The connector box behind a palletizing robot is hosed down and has to stay dry (IP67). Please design the seal between its lid and the flat rim below.

Measured forward from the middle of the rim's rear edge: the rim is 510 mm wide for 168 mm, then narrows to 398 mm at its front edge, 266 mm out. Its opening starts at 34 mm, is 458 mm wide up to 158 mm, and narrows to 372 mm at 234 mm.

Eleven M6 screws close the lid, each with a bonded seal under its head and through a steel spacer 10 mm across and 4 mm high that sets the gap: five at 12 mm out, 120 mm apart about the middle; two at 150 mm, 240 mm to each side; four at 254 mm, 60 and 180 mm to each side. The lid is thin sheet and is opened for service. 1,500 a year.

A thin lid on eleven screws would bow over a hard seal, so this one is soft: closed-cell EPDM foam, which also takes up no water. It is cut in one piece on a steel-rule die, so there is no joint to leak.

The sheet is 6 mm thick. The spacers stop the lid at 4 mm, a third of squeeze, however hard the screws are pulled.

Outline and opening follow the rim, so the whole land seals. The spacers stand in holes of 10.5 mm. The narrowest foam between a hole and the opening is at the two side screws: 240 − 229 − 5.25 = 5.75 mm. Everywhere else the path is wider. Water that runs down a screw is not stopped by the foam but by the bonded seal under the head.

The model, in OpenSCAD:

```openscad
/*
Lid gasket, as cut.

x points forward, and its zero lies 634 mm in front of the rim's rear edge; y = 0 is the rim's middle. The foam's underside is at z = 0.
*/

$fn = 96;

eps = 0.01;

TUNNEL_X = -388;
TUNNEL_HALF = 202;
// spacers in the gasket's holes stop it at a third of squeeze
GASKET = 6;
GASKET_GAP = 4;
SPACER_D = 10;
RIM_SIDE = 26;
RIM_END = 8;
RIM_EDGE = 12;
BOX_REAR = -608;
BOX_CORNER = -472;
BOX_HALF = 255;
LID_REAR = -634;
LID_FRONT = -368;
LID_PITCH = 120;

function unit(v) = v / norm(v);

function xy(c) = [c[0], c[1]];

// Centre of the arc with radius r that rounds corner p between its neighbours a and b.
function arc_centre(a, p, b, r) =
    let (u = unit(a - p), v = unit(b - p))
    p + (u + v) * r / abs(cross(u, v));

// A convex outline through corners [x, y, radius].
module outline(corners) {
    n = len(corners);
    hull()
        for (i = [0 : n - 1])
            translate(arc_centre(xy(corners[(i + n - 1) % n]), xy(corners[i]),
                                 xy(corners[(i + 1) % n]), corners[i][2]))
                circle(r = corners[i][2]);
}

function mirrored(half) = concat(
    half,
    [for (i = [len(half) - 1 : -1 : 0]) [half[i][0], -half[i][1], half[i][2]]]
);

LID_SCREWS = concat(
    [for (k = [-2 : 2]) [LID_REAR + RIM_EDGE, LID_PITCH * k]],
    [for (k = [-2 : 1]) [LID_FRONT - RIM_EDGE, LID_PITCH * (k + 0.5)]],
    [for (k = [-2, 2]) [BOX_CORNER - RIM_EDGE, LID_PITCH * k]]
);
BOX_FRONT = TUNNEL_X - GASKET_GAP;
BOX_NECK = TUNNEL_HALF + 8;
LID_SHOULDER = BOX_CORNER + 12;
LID_NECK = 200;
RIM_OUTLINE = mirrored([
    [LID_REAR, BOX_HALF, 3],
    [LID_SHOULDER - 6, BOX_HALF, 10],
    [LID_FRONT, LID_NECK - 1, 3]
]);
RIM_OPENING = mirrored([
    [BOX_REAR + RIM_END, BOX_HALF - RIM_SIDE, 6],
    [BOX_CORNER - 4, BOX_HALF - RIM_SIDE, 10],
    [BOX_FRONT - RIM_END, BOX_NECK - RIM_SIDE + 2, 6]
]);
SPACER_HOLE = SPACER_D + 0.5;

module band_face(outer, opening) {
    difference() {
        outline(outer);
        outline(opening);
    }
}

module gasket(outer, opening, spacers) {
    difference() {
        linear_extrude(height = GASKET)
            band_face(outer, opening);
        for (p = spacers)
            translate([p[0], p[1], -eps])
                cylinder(d = SPACER_HOLE, h = GASKET + 2 * eps);
    }
}

gasket(RIM_OUTLINE, RIM_OPENING, LID_SCREWS);
```
